In the finger joints of a robot hand a small ring fills the gap between the fork's boss and a ball bearing's inner ring. It turns with the 3.99 mm shaft that passes through it. The inner ring is 5.2 mm outside, and the outer ring, which stands still, begins at 7.5 mm. The gap is nominally 3.8 mm but varies from joint to joint with the parts pressed on the shaft. After fitting, each bearing must stand 0.03 mm proud of its housing, so that a cover plate preloads it with about 23 N. Sixty joints a year, dry and indoors.

The length is the whole job: 0.03 mm of preload cannot come from adding up the tolerances of gear, fork and bearings. So the ring is turned and parted off over-long, and one end is ground to the length that its own joint measures, 3.8 mm nominal.

The outside is 5.2 mm, the same as the bearing's inner ring, so it supports nearly all of that ring's face and stays well clear of the outer one. The bore is 4.1 mm and slides freely over the shaft, since the ring only has to carry end load. At 23 N on 8 mm² that is about 3 MPa.

Stainless 303 turns cleanly, grinds without trouble and needs no plating that would change the length. It is passivated. No screw or groove holds it; the bearing keeps it in place.

CAD program (FreeCAD, mm):

```python
"""Spacer."""

import FreeCAD as App
import Part
from FreeCAD import Vector

INNER_RING = 5.2
SPACER_BORE, SPACER_L = 4.1, 3.8

outer = Part.makeCylinder(INNER_RING / 2, SPACER_L)
bore = Part.makeCylinder(SPACER_BORE / 2, SPACER_L)

result = outer.cut(bore)
Part.show(result)
```
